A six-axis robot arm stands on a pedestal made of a foot plate, a top plate and the upright between them. This brief is for the upright. Heights are from the underside of the foot plate, and positions from the swing axis.

- It fills the space from the foot plate's upper face at 15 mm to the top plate's underside at 310.5 mm.
- Four M16 floor bolts on a 310 mm square must stay reachable from the side, washers included.
- After assembly, four M16 holes on a 260 mm square are drilled and tapped through the top plate. They must miss the upright and its joint. Two 16 mm dowel holes, at (132, −102) and (102, 132) mm, may interrupt the joint.
- Worst working loads at the top: 2200 N m tilting together with 1.5 kN sideways, 1100 N m about the upright axis, and 1.6 kN of weight.
- Under the tilting and sideways loads it may lean by at most 0.06 mrad, which is 0.1 mm at the arm's full reach.
- Shop floor with chips and coolant mist; 1000 a year.

Stiffness decides here, not strength. I take square hollow section in S235, 250 mm wide with an 8 mm wall, sawn square to 295.5 mm, welded to both plates and painted against the coolant mist.

Its second moment of area is about 73×10⁶ mm⁴. At its lower end the tilting load grows to 2200 + 1500×0.2955 ≈ 2640 N m. Taken over the whole height, that leans it by 2.64×10⁶ × 295.5 / (210,000 × 73×10⁶) ≈ 0.05 mrad, within the allowance. A 150 mm section with the same wall would lean about 0.26 mrad. Bending stress is only about 4.5 MPa.

The width is also close to the most that fits. With 16 mm outer corners, the section passes 5.7 mm inside the M16 threads on the 260 mm square, which leaves a narrow strip for the weld there. The dowel holes reach 1 mm over its wall and interrupt the weld. The floor bolts stand 30 mm outside its flat sides, enough for washers and a spanner.

Stock section needs one saw cut at each end and no bending or seam welding, and its closed shape carries the swing torque at about 1.2 MPa.

CAD program (FreeCAD, mm):

```python
"""Pedestal column. Its lower end is at z = 0, which is 15 mm above the underside of the foot plate."""

import FreeCAD as App
import Part
from FreeCAD import Vector

PEDESTAL_HEIGHT = 330
PEDESTAL_PLATE, PEDESTAL_TOP_T = 15, 19.5  # the top is ground flat after welding
COLUMN, COLUMN_WALL, COLUMN_CORNER = 250, 8, 16
COLUMN_LENGTH = PEDESTAL_HEIGHT - PEDESTAL_PLATE - PEDESTAL_TOP_T


def rounded_bar(width, radius):
    bar = Part.makeBox(width, width, COLUMN_LENGTH, Vector(-width / 2, -width / 2, 0))
    corners = [e for e in bar.Edges if e.BoundBox.ZLength > COLUMN_LENGTH / 2]
    return bar.makeFillet(radius, corners)


outside = rounded_bar(COLUMN, COLUMN_CORNER)
inside = rounded_bar(COLUMN - 2 * COLUMN_WALL, COLUMN_CORNER - COLUMN_WALL)
column = outside.cut(inside)

result = column
Part.show(result)
```
